This is the visible front of a machine's upper corner, where the operator's controls are. 600 a year, painted.

Datum: its edge toward the machine's middle, its front plane, and the floor. It is 290 mm wide.
- It starts above a seam at 740 mm, rises upright to 1,080 mm, then leans back 60 mm by the top at 1,530 mm, like the hood beside it. It runs back to the roof, 410 mm behind the front.
- Button plate on the leaning face: centre 151 mm across, 236 mm up from the crease. Its buttons need 186 x 100 mm behind; its studs are at ±101 and ±56 mm.
- Shelf screws, M5, into a plate behind: 52 and 262 mm across, 990 and 1,022 mm high.
- A 22 mm socket: 145 mm across, 1,000 mm high.
- Monitor foot on top: four M4, 171 and 241 mm across, 85 and 135 mm back. A 50 N push acts 250 mm above.
- Monitor leads pass 155 mm across, 240 mm back.
- Frame under the top: four M5 threads, 22 and 268 mm across, 200 and 360 mm back.
- A 2 mm cheek is welded behind each side edge. The two cheeks are screwed to the frame and carry the shelf's plate between them.

Front, leaning face and top are one 2 mm DC01 sheet with two bends, so there is no seam where the operator looks and leans. The top bend has a 10 mm inside radius, for the hands; the crease is only 7.6° and is folded sharp. The ends stop 1 mm short of each seam's middle, which leaves 2 mm between covers.

All openings are laser cut in the flat before bending. The button window is smaller than its plate, which covers the cut edge and sits on four 4.5 mm holes for its studs.

The shelf's load does not rest on the sheet. Its screws pass through 6 mm holes into the plate behind.

The monitor does rest on it. A 50 N push 250 mm up is 12.5 Nm; over 50 mm between screws that is 250 N, or 125 N a screw. An M4 thread tapped in 2 mm has under three turns; they would hold that pull, but can strip when the screw is tightened, so the holes are 5.4 mm, for pressed-in M4 nuts. A 30 mm hole takes the leads. Four 6 mm holes fix the top to the frame.

The model, in CadQuery:

```python
"""Console pillar. x and y count from the machine's middle, z from the floor: the datum edge lies at x = 535, the front plane at y = -840."""

import math
import cadquery as cq


def pm(half, centre=0):
    return (centre - half, centre + half)


def grid(us, vs):
    return [(u, v) for u in us for v in vs]


HALF_L, HALF_D, HEIGHT = 825, 840, 1530
BAY = 535
SEAM = 740
CREASE = 1080
LEAN = 60
SHEET, GAP = 2, 1  # cover sheet; half a seam between covers
INNER, OUTER = BAY + SHEET, HALF_L - SHEET  # the faces that carry the covers
CLEAR = {4: 4.5}
LIGHT = (40, 40, 5)
UPRIGHT_X = OUTER - LIGHT[0] / 2
JAMB_X = INNER + LIGHT[0] / 2
HINGE_Y = 430
PILLAR_TOP_Y = (480, 640)
TOP_RADIUS = 10
LEAN_ANGLE = math.atan2(LEAN, HEIGHT - CREASE)
BUTTON_WINDOW = ((686, 236), (186, 100))
BUTTON_STUDS = grid(pm(101, 686), pm(56, 236))
SHELF_BRACKET_X = (566, 776)
SHELF_SCREW_Z = (990, 1022)
SOCKET_AT = (680, 1000)
MONITOR_AT = (741, 1578)
MONITOR_FOOT_SCREWS, MONITOR_WAY = grid(pm(35, MONITOR_AT[0]), (-755, -705)), (690, -600)

# y runs up the leaning face, z out of it
PILLAR_FACE = cq.Plane(
    origin=(0, -HALF_D, CREASE),
    xDir=(1, 0, 0),
    normal=(0, -math.cos(LEAN_ANGLE), math.sin(LEAN_ANGLE)),
)

# Bent sheet: outer and inner corners (y, z) of the two bends
top_outer = (LEAN - HALF_D, HEIGHT)
top_inner = (
    LEAN - HALF_D + SHEET * math.tan((math.pi / 2 - LEAN_ANGLE) / 2),
    HEIGHT - SHEET,
)
crease_outer = (-HALF_D, CREASE)
crease_inner = (SHEET - HALF_D, CREASE - SHEET * math.tan(LEAN_ANGLE / 2))

part = (
    cq.Workplane("YZ", origin=(BAY, 0, 0))
    .polyline([
        (-HINGE_Y - GAP, HEIGHT),
        top_outer,
        crease_outer,
        (-HALF_D, SEAM + GAP),
        (SHEET - HALF_D, SEAM + GAP),
        crease_inner,
        top_inner,
        (-HINGE_Y - GAP, HEIGHT - SHEET),
    ])
    .close()
    .extrude(HALF_L - BAY)
)

# The inside of each bend comes first, so that the sheet never gets cut through
for corner, radius in (
    (top_inner, TOP_RADIUS),
    (top_outer, TOP_RADIUS + SHEET),
    (crease_inner, SHEET),
    (crease_outer, 2 * SHEET),
):
    middle = ((BAY + HALF_L) / 2, *corner)
    part = part.edges("|X").edges(cq.selectors.NearestToPointSelector(middle)).fillet(radius)

# Top: cover screws, monitor foot and its cable way
top_holes = (
    cq.Workplane("XY", origin=(0, 0, HEIGHT))
    .pushPoints(grid((JAMB_X, UPRIGHT_X), [-y for y in PILLAR_TOP_Y]))
    .circle(6 / 2)
    .extrude(-SHEET)
    .pushPoints(MONITOR_FOOT_SCREWS)
    .circle(5.4 / 2)
    .extrude(-SHEET)
    .pushPoints([MONITOR_WAY])
    .circle(30 / 2)
    .extrude(-SHEET)
)

# Leaning face: button window and studs
window = cq.Sketch().rect(*BUTTON_WINDOW[1]).vertices().fillet(4)
button_window = (
    cq.Workplane(PILLAR_FACE)
    .center(*BUTTON_WINDOW[0])
    .placeSketch(window)
    .extrude(-SHEET)
)
button_holes = (
    cq.Workplane(PILLAR_FACE)
    .pushPoints(BUTTON_STUDS)
    .circle(CLEAR[4] / 2)
    .extrude(-SHEET)
)

# Upright face: shelf screws and socket
front_holes = (
    cq.Workplane("XZ", origin=(0, -HALF_D, 0))
    .pushPoints(grid([x + 21 for x in SHELF_BRACKET_X], SHELF_SCREW_Z))
    .circle(6 / 2)
    .extrude(-SHEET)
    .pushPoints([SOCKET_AT])
    .circle(22.5 / 2)
    .extrude(-SHEET)
)

result = part.cut(top_holes).cut(button_window).cut(button_holes).cut(front_holes)
```
